Cover the winch's belt drive so that hands and loose cables stay out. Datum: the drum's axis and the outer face of the winch's side plate. Left and right are as seen from the drum.

The big pulley with its belt is 162 mm across; the small one is 173 mm right and 82 mm down. Pulleys end 48 mm from the side plate, the drum's shaft at 50. The servo's mounting plate stands on the floor, 104 mm wide and 105 high, centred on the small pulley, with its inner face 54 mm out. The floor is 135 mm down.

The side plate is 10 mm thick; its flat top edge, 84 mm up, has M6 threads at 55 left and 15 right. Screw heads stand 6 mm off its face. A lift carriage travels from 248 mm above the axis down to 92; a screw head under it, 53 mm right, hangs 3.3 mm lower. A guide rod's surface is 92 mm to the left. Further out a contactor stands on the floor, from 70 mm left to the axis: its foot starts 91 mm from the side plate, and its top is 35 mm below the axis. Cables rise from there to the dock's rear panel, higher than the axis; the nearest, the mains cable, is 128 mm from the side plate. Must come off for belt changes. 24 a year.

A box open toward the side plate and the floor can be folded from one sheet: a flat back with four walls, laser cut from 2 mm 5052 and bent on the brake.

The outline follows the belt, high over the big pulley and sloping down to the small one. The top is 86 mm up, 3 mm clear of the belt inside, and with its screw heads it still passes under the carriage and the screw there, 2.7 mm clear. The left wall, at 87 mm, clears belt and guide rod by 4 to 5 mm.

Only the top wall reaches over the side plate, where two M6 screws hold it. The others stop 7 mm short, clear of the screw heads; a fingertip can enter that gap, but the pulleys start 21 mm further out, and ISO 13857 asks for 20 mm at a slot of 6 to 8 mm. The back has a cut-out 2 mm larger all round than the servo's plate, which fills it, and is open at the floor. Drawn straight out, the hood would meet the contactor's foot after 35 mm; so for a belt change the carriage goes up, and the hood is lifted 110 mm and drawn out over servo and contactor. The mains cable would stop it after 72 mm; so once the carriage is up, the mains plug is pulled, and the cables that rise to the rear panel are taken off there and laid down before the hood is moved. Walls stop 5 mm short of each corner so that they can be bent.

Where top and slope meet, this leaves a slot of 8.5 mm, 37 mm from the belt; ISO 13857 asks for 80 mm at a slot of 8 to 10 mm. A finger can reach the belt there, so the hood as drawn does not keep hands out. At that corner both walls must stop 3 mm short instead of 5: their bends meet 1.2 mm from it, so they can still be bent, and the slot shrinks to under 5 mm, for which 10 mm is enough.

The model, in CadQuery:

```python
"""Belt hood. X is right and Y up, as seen from the drum, whose axis is at (-185, 154).
Z runs from the back's outer face toward the side plate (the cheek), whose outer face is at 56."""

import math
import cadquery as cq

CLEAR = {3: 3.4, 4: 4.5, 5: 5.5, 6: 6.6, 8: 9, 10: 11}
PROFILE = 30
SLOT_W = 8.2
FLOOR_T = 8
FLOOR_Z = (PROFILE - SLOT_W) / 2 + FLOOR_T
CHEEK_Y = 96
CHEEK_T = 10
CHEEK_X = (-272, 245)
SERVO_AT = (-12, 72)
SERVO_Y = 160
SERVO_PLATE = (104, 105)
HOOD_T, HOOD_TOP, HOOD_RIDGE, HOOD_END, HOOD_GAP, HOOD_LAP, HOOD_BOLTS = 2, 240, -100, (58, 140), 7, 14, (-240, -170)

HOOD_FOOT = FLOOR_Z + 1
HOOD_CORNERS = [(HOOD_END[0], HOOD_FOOT), HOOD_END, (HOOD_RIDGE, HOOD_TOP), (CHEEK_X[0], HOOD_TOP), (CHEEK_X[0], HOOD_FOOT)]
HOOD_DEPTH = SERVO_Y + HOOD_T - CHEEK_Y - CHEEK_T  # the top wall lies on the cheek; the others stop short of its screw heads
HOOD_WALLS = [(a, b, HOOD_DEPTH + (HOOD_LAP if a[1] == b[1] else -HOOD_GAP))
              for a, b in zip(HOOD_CORNERS, HOOD_CORNERS[1:])]  # start, end, depth
HOOD_RELIEF, HOOD_BOLT_DEPTH = 5, HOOD_DEPTH + CHEEK_T / 2


def hood_back():
    """The flat back, out to where the walls start to bend."""
    bend = 2 * HOOD_T
    foot = HOOD_FOOT - bend  # the foot has no wall, so the inset brings it back to HOOD_FOOT
    outline = [(HOOD_END[0], foot), *HOOD_CORNERS[1:-1], (CHEEK_X[0], foot)]
    servo = (
        cq.Workplane("XY", origin=(SERVO_AT[0], FLOOR_Z, 0))
        .box(SERVO_PLATE[0] + 4, 2 * SERVO_PLATE[1] + 4, HOOD_T, centered=(True, True, False))
        .edges("|Z")
        .fillet(4)
    )
    return cq.Workplane("XY").polyline(outline).close().offset2D(-bend).extrude(HOOD_T).cut(servo)


def hood_wall(a, b, depth):
    """A wall from a to b, with its bend and a strip of the back."""
    dx, dy = b[0] - a[0], b[1] - a[1]
    middle = ((a[0] + b[0]) / 2, (a[1] + b[1]) / 2, 0)
    return (
        cq.Workplane(cq.Plane(origin=middle, xDir=(-dy, dx, 0), normal=(dx, dy, 0)))
        .moveTo(3 * HOOD_T, 0)
        .lineTo(3 * HOOD_T, HOOD_T)
        .lineTo(2 * HOOD_T, HOOD_T)
        .tangentArcPoint((HOOD_T, 2 * HOOD_T), relative=False)
        .lineTo(HOOD_T, depth)
        .lineTo(0, depth)
        .lineTo(0, 2 * HOOD_T)
        .tangentArcPoint((2 * HOOD_T, 0), relative=False)
        .close()
        .extrude(math.dist(a, b) / 2 - HOOD_RELIEF, both=True)
    )


hood = hood_back()
for a, b, depth in HOOD_WALLS:
    hood = hood.union(hood_wall(a, b, depth))

bolts = (
    cq.Workplane("XZ", origin=(0, HOOD_TOP, 0))
    .pushPoints([(x, HOOD_BOLT_DEPTH) for x in HOOD_BOLTS])
    .circle(CLEAR[6] / 2)
    .extrude(HOOD_T)
)
hood = hood.cut(bolts)

result = hood
```
